- Job: hold a thin round cover concentric on a robot's upper arm, and give its fixing screws something firm to clamp against.
- Cover: 71 mm inside diameter, 2 mm wall.
- Arm frame: two flat rails, 30 mm wide, one each side of the arm's axis. Their outer faces are 57.5 mm apart. Each has an M3 thread on its centre line at the ring's level, facing outward.
- The ring goes on from the free end of the rails.
- Wires may run along the front and the back of the arm, between the rails and inside the cover, and need as much room as possible.
- Visitors touch and squeeze the cover.
- Twenty a year, indoors.

What has to be filled is the gap between a flat rail and a round cover. I print the ring in PA12, which gives that shape without tooling and is tough enough to be squeezed.

The outside is 70.2 mm, 0.4 mm clear of the cover all round. Two flat-sided segments fill the space beside the rails, 6.1 mm deep at the middle. Their flats are 57.9 mm apart, which leaves 0.2 mm a side between flat and rail. A 3.4 mm hole through each segment lets the M3 screw pass to the rail, and the screw then clamps cover and segment against it.

Front and back are left open for the wires. The rails' corners lie 32.44 mm from the axis. An opening of 32.5 mm radius would leave a rim 2.6 mm thick, but only 0.06 mm of play at the corners. A PA12 print varies by more than that, so such a ring could jam on the rails. I opened the middle to a radius of 32.8 mm, which clears the corners by 0.36 mm and leaves a rim 2.3 mm thick joining the segments. The ring is 8 mm long, which puts 2.3 mm of plastic on each side of the screw hole.

The part in CadQuery (millimetres):

```python
"""Upper sleeve ring."""

import cadquery as cq

T5 = 4.76
CLEAR = {3: 3.4, 4: 4.5, 5: 5.5, 6: 6.6, 12: 13.5}
MOTOR_BLOCK = (48, 40, 12)
UPPER_SLEEVE = (75, 190)
SLEEVE_WALL = 2
RING_T = 8

sleeve_d = UPPER_SLEEVE[0]
over_rails = MOTOR_BLOCK[0] + 2 * T5

radius = sleeve_d / 2 - SLEEVE_WALL - 0.4
opening = (
    cq.Workplane("XY")
    .circle(radius - 2.3)  # clears the rails' corners by 0.36
    .extrude(RING_T)
    .intersect(cq.Workplane("XY").rect(over_rails + 0.4, sleeve_d).extrude(RING_T))
)
screw_holes = (
    cq.Workplane("YZ", origin=(0, 0, RING_T / 2))
    .circle(CLEAR[3] / 2)
    .extrude(sleeve_d / 2, both=True)
)
ring = cq.Workplane("XY").circle(radius).extrude(RING_T).cut(opening).cut(screw_holes)

result = ring
```
